Between its end wheels, the upper run of a carrier's rubber track would sag and wander. A fixed guide must carry it and keep it in line. Datum: x forward, y from the track's middle, z from the floor.

- The track's steel link bars pass at z 257, 72 apart, at 0.6 m/s, in both directions. The run weighs 9 kg.
- Pairs of horns hang beside the bars, 32 apart inside.
- Two 22 mm steel sleeves cross the frame at x -108 and 22, z 190, and carry the guide.
- The frame's roof has a slot 30.8 wide, from x -196.5 to 75.5.
- Screws with 18 mm heads must pass through at x -174 and -28, z 195.
- A tension screw runs below; its top is at z 164.
- Grit and water, no lubrication.
- 300 a year.

Steel bars will rub on this part in wet grit without grease. HDPE slides dry, doesn't rust and comes as sheet. Plain extruded 30 mm sheet can be 1 mm too thick, and at 31 it wouldn't enter the roof's slot. So I buy the sheet planed to 30 ±0.3 mm and rout the guide from that; its faces need no more machining.

That thickness leaves 1 mm on each side between the horns, and the roof's slot keeps the guide central with 0.4 mm of play on each side.

The top is at z 256.5, half a millimetre under the bars, so a tight track hardly touches it and a slack one is caught. Corners of radius 30 at both ends lead the bars on in either direction. The straight top between them is 209 long, so at least two bars always have support.

The underside at z 168 clears the tension screw by 4 mm. Holes of 22.5 fit over the sleeves, and the same size lets the screw heads through. Two more such holes lie higher up.

The model, in FreeCAD:

```python
"""Track guide. Carries the upper run of the track, and keeps it in line by its horns.

Drawn in side view: x is forward, y is the height from the floor, and z runs through the thickness from one face.
"""

import FreeCAD as App
import Part
from FreeCAD import Vector

AXLE_Z = 150
BAR_R = 107
TOP_KEY_HOLES = [(-174, 195), (-28, 195)]
GUIDE_BOLTS = [(-108, 190), (22, 190)]
GUIDE_REAR, GUIDE_FRONT, GUIDE_LOW, GUIDE_T, SLEEVE_D = -195, 74, 168, 30, 22
GUIDE_EYES = [(-160, 236), (-15, 236)]


def plate(points, thickness):
    """A plate on a polygon of (x, y, corner radius)."""
    corners = [Vector(x, y, 0) for x, y, radius in points]
    solid = Part.Face(Part.makePolygon(corners + corners[:1])).extrude(Vector(0, 0, thickness))
    for x, y, radius in points:
        middle = Vector(x, y, thickness / 2)
        edges = [e for e in solid.Edges if e.CenterOfMass.distanceToPoint(middle) < 0.001]
        solid = solid.makeFillet(radius, edges)
    return solid


GUIDE_TOP, GUIDE_HOLE = AXLE_Z + BAR_R - 0.5, SLEEVE_D + 0.5
GUIDE_HOLES = [*GUIDE_BOLTS, *TOP_KEY_HOLES, *GUIDE_EYES]  # the sleeves and two of the frame's screws pass through it
GUIDE_OUTLINE = [(GUIDE_REAR, GUIDE_LOW, 10), (GUIDE_FRONT, GUIDE_LOW, 10), (GUIDE_FRONT, GUIDE_TOP, 30), (GUIDE_REAR, GUIDE_TOP, 30)]

guide = plate(GUIDE_OUTLINE, GUIDE_T)
for x, y in GUIDE_HOLES:
    guide = guide.cut(Part.makeCylinder(GUIDE_HOLE / 2, GUIDE_T + 2, Vector(x, y, -1)))

result = guide
Part.show(result)
```
